Something has to keep each pinion of a collet chuck from flying out of its radial bore at 5,000 rpm. This pin does. Depths are from the chuck's rear face, where it enters.
- Hole in the rear half: M6 thread to 9 mm, 5 mm core to a flat seat at 10.5, then 3.5 mm across.
- The hole crosses the 25 mm pinion bore between 15.6 and 27.4, 11 mm beside the pinion's axis.
- Beyond it, a 3.6 mm hole in the front half, full size to 35.
- Pinion groove: 3.6 mm wide, 18.3 mm across its floor. The pinion must turn freely.
- Load: 1 kN along the pinion's axis, spread over the crossing.
- It must end below the rear face, which lies against a back plate, and come out with a screwdriver for service.
- 6,000 a year.

The shank is 3.4 mm, which leaves 0.2 mm of play in the groove's width and 0.15 mm to its floor. It is held on both sides of the bore, so the 1 kN bends it over 11.9 mm: 1,000 × 11.9/8/3.86 = 385 MPa. Bolt steel 23MnB4 hardened to 35 HRC carries that.

At 6,000 a year the pin is cold-formed from wire and its thread rolled, so it steps down one way only, without an undercut: M6 head, 4.8 mm collar, shank. The collar tightens on the seat at 10.5, so the thread is locked against a firm stop and not against the pinion.

It is 31 mm long and starts 2.5 mm below the face, which puts 6 mm of the tip in the front half. The slot is 1.2 mm wide and 1.5 deep.

The model, in CadQuery:

```python
"""Retaining pin. The slotted end is at z = 0. The collar under the thread is screwed tight on its seat."""

import cadquery as cq

BREAK = 0.4
RETAINER_D = 6
RETAINER_SINK = 2.5
RETAINER_L = 31
RETAINER_HEAD = 5
RETAINER_EDGE = 0.6
RETAINER_SHANK = 3.4
RETAINER_COLLAR_D = 4.8
RETAINER_SEAT = 10.5
SLOT_W, SLOT_DEPTH = 1.2, 1.5  # for a screwdriver

collar_top = RETAINER_SEAT - RETAINER_SINK

pin = (
    cq.Workplane("XY")
    .circle(RETAINER_D / 2)
    .extrude(RETAINER_HEAD)
    .edges("%CIRCLE")
    .chamfer(RETAINER_EDGE)
    .faces(">Z")
    .workplane()
    .circle(RETAINER_COLLAR_D / 2)
    .extrude(collar_top - RETAINER_HEAD)
    .faces(">Z")
    .workplane()
    .circle(RETAINER_SHANK / 2)
    .extrude(RETAINER_L - collar_top)
    .faces(">Z")
    .edges()
    .chamfer(BREAK)
)

slot = cq.Workplane("XY").box(RETAINER_D, SLOT_W, SLOT_DEPTH, centered=(True, True, False))

result = pin.cut(slot)
```
